Two presence sensors on a robot tool sit on arms that the setter slides sideways. This part carries both arms.
- Datum: middle of its underside, x along it, y across.
- Below: a flat plate, 36 mm long in x and 20 mm wide in y, with a tongue on either side that reaches to y ±22. An M4 clamp screw stands on each tongue at (0, ±15), and its 9 mm washer comes as near as y ±10.5. The plate has M3 clearance holes at (14, −3.5) and (−14, 3.5) and 2.53 mm dowel holes at (14, 3.5) and (−14, −3.5).
- Above: each arm has a key 6.9 mm wide and 1.2 deep. An M4 nut, 14 mm across, 8 along and 3 thick, with a neck 6.8 mm wide and 0.5 high, clamps it at x ±30. The nuts go in from the ends.
- The sensors, 8 mm barrels, hang past the ends and come as close as x ±52 on their axes.
- The top lies 11 mm above the plate.
- Each arm with its sensor weighs about 30 g. Twenty parts a year.

Twenty short pieces with a T-slot do not justify milling the slot, and a stock 6063 profile has it already. The section is 20 x 11 mm, with a slot 7.2 mm open and 15 mm wide inside, which takes the nut and guides the key with 0.3 mm of play. That is enough for a sensor.

The shop saws it to 95 mm. The ends then lie at 47.5 mm, while a sensor at its innermost setting reaches in to 48 mm.

The profile has three 2.5 mm core holes in its 4.5 mm floor, 7 mm apart. The M3 threads lie midway between them, at y ±3.5, with 0.75 mm of metal to each core. The dowel holes are blind: reamed to 2.48 mm for 3 mm, so a 2.5 mm pin presses in as far as the step and cannot rise into the slot.

The part in build123d (millimetres):

```python
"""Cross rail."""

from build123d import *

UP = (Align.CENTER, Align.CENTER, Align.MIN)
SIDES = (1, -1)
PRESS = 0.02
REAM_STOCK, REAM_SHORT = 0.1, 0.5  # a blind hole is drilled this much smaller, and the reamer stops this short of its floor
RAIL_W = 20
RAIL_H = 11
RAIL_EDGE = 0.5
SLOT_OPEN, SLOT_W, RAIL_FLOOR, RAIL_LIP = 7.2, 15, 4.5, 2.5
CORE_D, CORE_PITCH = 2.5, 7
CROSS_L = 95
CONN_SCREW_X = 14
CONN_SCREWS = [(s * CONN_SCREW_X, -s * CORE_PITCH / 2) for s in SIDES]  # between the cores
CONN_DOWELS = [(x, -y) for x, y in CONN_SCREWS]  # they square the rail to the plate below
CONN_DOWEL_D = 2.5
CONN_DOWEL_IN = 3


def blind_seat(d, depth):
    """Drilled radius, reamed radius, reamed depth and drilled depth for a dowel that is pressed in as far as the step."""
    return (d - REAM_STOCK) / 2, (d - PRESS) / 2, depth, depth + REAM_SHORT


def rail_section():
    with BuildSketch() as section:
        RectangleRounded(RAIL_W, RAIL_H, RAIL_EDGE, align=(Align.CENTER, Align.MIN))
        with Locations((0, RAIL_FLOOR)):
            RectangleRounded(SLOT_W, RAIL_H - RAIL_LIP - RAIL_FLOOR, RAIL_EDGE, align=(Align.CENTER, Align.MIN), mode=Mode.SUBTRACT)
            Rectangle(SLOT_OPEN, RAIL_H, align=(Align.CENTER, Align.MIN), mode=Mode.SUBTRACT)
        with Locations((0, RAIL_FLOOR / 2)):
            with GridLocations(CORE_PITCH, 0, 3, 1):
                Circle(CORE_D / 2, mode=Mode.SUBTRACT)
    return section.sketch


with BuildPart() as rail:
    extrude(Plane.YZ * rail_section(), CROSS_L / 2, both=True)
    with Locations(*CONN_SCREWS):
        Cylinder(3 / 2, RAIL_FLOOR, align=UP, mode=Mode.SUBTRACT)
    with Locations(*[Plane(at, z_dir=(0, 0, -1)) for at in CONN_DOWELS]):
        CounterBoreHole(*blind_seat(CONN_DOWEL_D, CONN_DOWEL_IN))

result = rail.part
```
